Background: a medical machine of 360 kg, about 500 kg with its patient, is parked on four screw-adjusted feet. Each foot's spindle needs a threaded anchor on the side of the base frame.

What it must do:
- Take an M16 spindle, upright, turned from above.
- Be welded to a flat vertical steel face 45 mm from the spindle's axis. That face is 76 mm wide and 108 high.
- Carry 3.7 kN upward along the spindle: machine, patient and therapist, about 600 kg, on two diagonal feet before levelling. That is 2.94 kN each, and a quarter more because the two don't share it evenly.
- Stay within 40 mm of the axis on the side away from the weld, where a plastic cover passes.

Four per machine, 160 a year.

The spindle pushes up 45 mm from the weld, so the block is a short cantilever: 3.7 kN x 45 mm = 167 N m. In 20 mm plate, 56 mm wide, that gives 45 MPa at the weld, low for S235. The thickness also gives the M16 thread 20 mm of length, 1.25 times its diameter.

The outline is laser-cut. Its welded edge is straight and leaves 10 mm of the mating face free on each side for the fillet weld. The far end stops 24 mm from the axis, well short of the cover, and its corners are rounded to 20 mm because nothing is carried there.

The part in CadQuery (millimetres):

```python
"""Foot block. The origin lies on the floor, on the spindle's axis; x points to the weld."""

import cadquery as cq

SILL_X = 485
SILL_W = 60
SILL_IN = SILL_X - SILL_W / 2
FOOT_X = 404
FOOT_BLOCK_Z = (120, 140)
DOUBLER_T = 6

x_min, x_max = -24, SILL_IN - DOUBLER_T - FOOT_X

pad = (
    cq.Workplane("XY", origin=(0, 0, FOOT_BLOCK_Z[0]))
    .moveTo((x_min + x_max) / 2, 0)
    .rect(x_max - x_min, 2 * 28)
    .extrude(FOOT_BLOCK_Z[1] - FOOT_BLOCK_Z[0])
    .edges("|Z and <X")
    .fillet(20)
    .faces(">Z")
    .workplane(origin=(0, 0, 0))
    .hole(16)
)

result = pad
```
